Between two front doors of a glazed enclosure stands one upright member, and the right-hand door hangs on it. It fits between an upper and a lower rail, 1,170 mm apart, both 40 mm square with slots 8.2 mm wide and a 6.6 mm key hole at the joint; the doors' edges leave 46 mm between them. The door weighs 8.6 kg and is 687 mm wide, and its two hinges need a pair of M5 threads each, 34 mm apart on the member's centre line, centred 91 and 1,079 mm above the lower rail. Someone may lean on the open door's edge with 100 N; 12 members are needed a year.

The rails are 40 mm slotted profile, and the same section fills the 46 mm between the doors with 3 mm of play on each side. It is aluminium, sawn to 1,170 mm and anodised, so this part needs no tooling.

Each end has its core tapped M8, 22 mm deep. A button screw goes in there, its head slides into the rail's slot, and a key through the rail's hole draws it tight. Nothing shows in front, and no bracket gets in a door's way.

The hinges need no drilling either. Nuts in the front slot take their screws, and the door's height can be set before they are tightened. Door weight and a leaning hand pull on a hinge with (84 × 0.345 + 100 × 0.69)/0.988 = 99 N, close to the end joints, so the bar hardly bends.

The part in FreeCAD (millimetres):

```python
"""Hood divider."""

import FreeCAD as App
import Part
from FreeCAD import Vector

UP = Vector(0, 0, 1)
SIDES = (-1, 1)
HOOD_H = 1250
HOOD = 40  # profile size
HOOD_OPENING = HOOD_H - 2 * HOOD
SLOT, LIP, WEB, CORE_BORE, PROFILE_R = 8.2, 2.2, 1.6, 6.8, 2
CAVITY = (10, 13.5)  # half width and depth
JOINT_TAP = 22


def corners(a, b):
    return [(p * a, q * b) for p in SIDES for q in SIDES]


size = HOOD
length = HOOD_OPENING

bar = Part.makeBox(size, size, length, Vector(-size / 2, -size / 2, 0))
bar = bar.makeFillet(PROFILE_R, [e for e in bar.Edges if e.BoundBox.ZLength > length / 2])

# T-slot, one on each side
wide, deep = CAVITY
face = cell = size / 2
half = [(SLOT / 2, face), (SLOT / 2, face - LIP), (wide, face - LIP), (wide, face - cell + wide + WEB), (cell - deep - WEB, face - deep)]
outline = half[::-1] + [(-x, y) for x, y in half]
points = [Vector(x, y, 0) for x, y in outline]
slot = Part.Face(Part.makePolygon(points + points[:1])).extrude(UP * length)
cuts = [slot.rotated(Vector(0, 0, 0), UP, angle) for angle in (0, 90, 180, 270)]

# Hollow corners
for x, y in corners(15, 15):
    cuts.append(Part.makeBox(5.6, 5.6, length, Vector(x - 2.8, y - 2.8, 0)))

# Core bore, tapped at both ends
cuts.append(Part.makeCylinder(CORE_BORE / 2, length))
cuts.append(Part.makeCylinder(8 / 2, JOINT_TAP))
cuts.append(Part.makeCylinder(8 / 2, JOINT_TAP, Vector(0, 0, length - JOINT_TAP)))

for tool in cuts:
    bar = bar.cut(tool)

result = bar.removeSplitter()
Part.show(result)
```
